The stem carries a lamp's cap and shade and lets them roll and tilt. Datum: the cap's flat outer face, on the stem's axis.

**At the cap:** M3 screws 10 mm above and below the axis, and a 4.3 mm centring hole through 2 mm of sheet. The flat ends 14.1 mm below the axis.

**At the clamp:** a split block 13 mm long, centred 33.4 mm out, grips a 6 mm neck. It has a 5.8 mm wide slot below, whose top edge lies 1.5 mm above the axis. Steel plates stand 4.8 mm to each side.

**Ends of travel:** roll stops at 90 degrees each way, against 0.75 N m. Tilt stops one way on the plates' edges, 3.6 mm above the axis and 23.4 mm out or more. The other way it stops on a cross post 42.2 mm out, its near side 4.4 mm above the axis.

Bending at the clamp: 1.4 N m. Visible; 60,000 a year.

Flange, shoulders and lug in one visible piece point to zinc die casting, parted along the axis and chrome plated.

The flange is 28 × 8 mm and 2.5 mm thick, and stays just within the cap's flat. A 4 mm pilot centres it, so the two screws only have to clamp.

The neck is 6 mm across and 13.4 mm long, which gives the block 0.2 mm of play at each end. It is the weakest section: 1,400 / 21.2 = 66 MPa, against a yield of some 220. Small fillets ease its corners.

The shoulders also serve as tilt stops. The front collar is 12 mm across, because it has to reach past the 9.6 mm gap to touch the plates' edges. The tail is 8.8 mm across, so it passes between the plates and meets the cross post with its top.

Under the neck a lug, 5 × 3 mm, swings in the block's slot. Turned a quarter, its side lies against the slot's top edge. It ends 0.5 mm short of the plates.

The model, in OpenSCAD:

```openscad
/* Stem. x runs along its axis from the cap's centre line toward the clamp, z up; the datum, the cap's flat outer face, lies at x = 29.6. */

$fn = 96;

TUBE = 8;
PUNCHED_M3 = 3.4;
WASHER_T = 0.8;
GAP = TUBE + 2 * WASHER_T;
STEM_L = 63;
STEM_D = 7;
STEM_NECK = 6;
NECK_FILLET = 0.3;
BLOCK_L = 13;
LUG_W = 5;
LUG_T = 3;
COLLAR_D = 12;
COLLAR_L = 2;
TAIL_R = 4.4;
FLANGE_T = 2.5;
FLANGE_W = 8;
FLANGE_SCREWS = [-10, 10];
PILOT_D = 4;
PILOT_L = 2;
CAP_R = 31.5;
CAP_FLAT = 29.6;
eps = 0.1;

front = STEM_L - BLOCK_L / 2 - 0.2;
back = STEM_L + BLOCK_L / 2 + 0.2;
face = CAP_FLAT + FLANGE_T;

module flange() {
    intersection() {
        translate([CAP_FLAT, 0, 0])
            rotate([90, 0, 90])
                linear_extrude(FLANGE_T + eps)
                    difference() {
                        hull()
                            for (z = FLANGE_SCREWS)
                                translate([0, z]) circle(d = FLANGE_W);
                        for (z = FLANGE_SCREWS)
                            translate([0, z]) circle(d = PUNCHED_M3);
                    }
        draft();
    }
}

// draft on the flange's face
module draft() {
    linear_extrude(2 * CAP_R, center = true)
        polygon([[0, -10], [face - 0.15, -10], [face, 0], [face - 0.15, 10], [0, 10]]);
}

// points of a neck fillet, as (radius, x), around a centre at x
function neck_arc(x, from, to) = [
    for (a = [from:15:to])
        [STEM_NECK / 2 + NECK_FILLET * (1 + sin(a)), x + NECK_FILLET * cos(a)]
];

// outline of (radius, x) corners, turned about x
module shaft() {
    rotate([0, 90, 0])
        rotate_extrude()
            polygon(concat(
                [
                    [0, CAP_FLAT - PILOT_L], [PILOT_D / 2 - 0.2, CAP_FLAT - PILOT_L],
                    [PILOT_D / 2, CAP_FLAT], [STEM_D / 2, CAP_FLAT],
                    [STEM_D / 2, front - COLLAR_L - 0.6], [COLLAR_D / 2, front - COLLAR_L],
                    [COLLAR_D / 2, front]
                ],
                neck_arc(front + NECK_FILLET, 180, 270),
                neck_arc(back - NECK_FILLET, 270, 360),
                [
                    [TAIL_R, back], [TAIL_R, back + 2.4], [2.8, back + 4], [0, back + 4]
                ]
            ));
}

// stops the roll at a quarter turn each way
lug_h = GAP / 2 - 0.5;
module lug() {
    translate([STEM_L - LUG_W / 2, -LUG_T / 2, -lug_h])
        cube([LUG_W, LUG_T, lug_h]);
}

union() {
    flange();
    shaft();
    lug();
}
```
